- Drives a row of rotary brushes from one geared motor.
- Meshes on both sides with stainless spur gears: module 2, 17 teeth, 20°, 12 mm wide, centres 34 mm away.
- Motor shaft: 12 mm, with a 4 × 4 × 10 mm round-ended key that stands 1.5 mm out of the shaft.
- The gear room is 16 mm deep, and its two walls are the only stops along the axis. The wall on the motor's side has a 28 mm hole round the shaft.
- 4.5 N m at 300 rpm, 9 N m at peak, in both directions.
- Runs in waterproof grease.
- One a year.

A centre distance of 34 mm fixes the gear at module 2 with 17 teeth. The open question is the material, and the key decides it. At peak, 9 N m on a 6 mm radius is 1.5 kN, which presses on 1.5 × 6 mm of straight key flank: 167 MPa. Acetal would crush at less than half of that. Stainless would hold, but tends to gall against stainless gears. Phosphor bronze does neither.

The blank is turned and hobbed. The teeth are thinned by 0.2 mm for backlash. With half the peak torque on each side, a tooth takes 4.5 N m / 17 mm = 265 N, or about 37 MPa over the 12 mm of shared width.

The gear is 15.6 mm wide. It floats 0.4 mm between the room's walls and needs no clip. The teeth run over the full width, because on the motor's side only their ends reach the wall round the 28 mm hole. The 4 mm keyway lies under a tooth and leaves 6.7 mm to the root circle.

The model, in CadQuery:

```python
"""Pinion."""

import math
import cadquery as cq

KEYS = {10: (3, 1.8, 1.4), 12: (4, 2.5, 1.8), 14: (5, 3, 2.3)}  # DIN 6885, by shaft: size, depth in the shaft, depth in the hub
CASE_Y = -78
GEAR_ROOM_Y = -62
GEAR_MODULE = 2
GEAR_TEETH = 17
GEAR_BACKLASH = 0.2
PINION_BORE = 12
KEYWAY = PINION_BORE / 2 + KEYS[PINION_BORE][2]


def gear_teeth(width):
    """Involute spur teeth, 20 degrees, about z; one tooth points along x."""
    pitch_r = GEAR_MODULE * GEAR_TEETH / 2
    base_r, tip_r, root_r = pitch_r * math.cos(math.radians(20)), pitch_r + GEAR_MODULE, pitch_r - 1.25 * GEAR_MODULE
    involute = lambda r: math.tan(math.acos(base_r / r)) - math.acos(base_r / r)
    half = lambda r: (math.pi * GEAR_MODULE - 2 * GEAR_BACKLASH) / 4 / pitch_r + involute(pitch_r) - involute(r)
    polar = lambda r, a: (r * math.cos(a), r * math.sin(a))
    flank = [(root_r, half(base_r) + 0.2 * GEAR_MODULE / root_r), (root_r + 0.25 * GEAR_MODULE, half(base_r))]
    flank += [(r, half(r)) for r in (base_r + (tip_r - base_r) * k / 4 for k in range(5))]
    step = 2 * math.pi / GEAR_TEETH
    outline = cq.Workplane("XY").moveTo(*polar(root_r, -flank[0][1]))
    for k in range(GEAR_TEETH):
        rise = [polar(r, k * step - a) for r, a in flank]
        fall = [polar(r, k * step + a) for r, a in reversed(flank)]
        outline = (
            outline.lineTo(*rise[1])
            .lineTo(*rise[2])
            .spline(rise[3:], includeCurrent=True)
            .threePointArc(polar(tip_r, k * step), fall[0])
            .spline(fall[1:5], includeCurrent=True)
            .lineTo(*fall[5])
            .lineTo(*fall[6])
            .threePointArc(polar(root_r, (k + 0.5) * step), polar(root_r, (k + 1) * step - flank[0][1]))
        )
    return outline.close().extrude(width)


IDLER_W = GEAR_ROOM_Y - CASE_Y - 0.4

bore = cq.Workplane("XY").circle(PINION_BORE / 2).extrude(IDLER_W)
keyway = cq.Workplane("XY").box(KEYWAY, KEYS[PINION_BORE][0], IDLER_W, centered=(False, True, False))

result = gear_teeth(IDLER_W).cut(bore).cut(keyway)
```
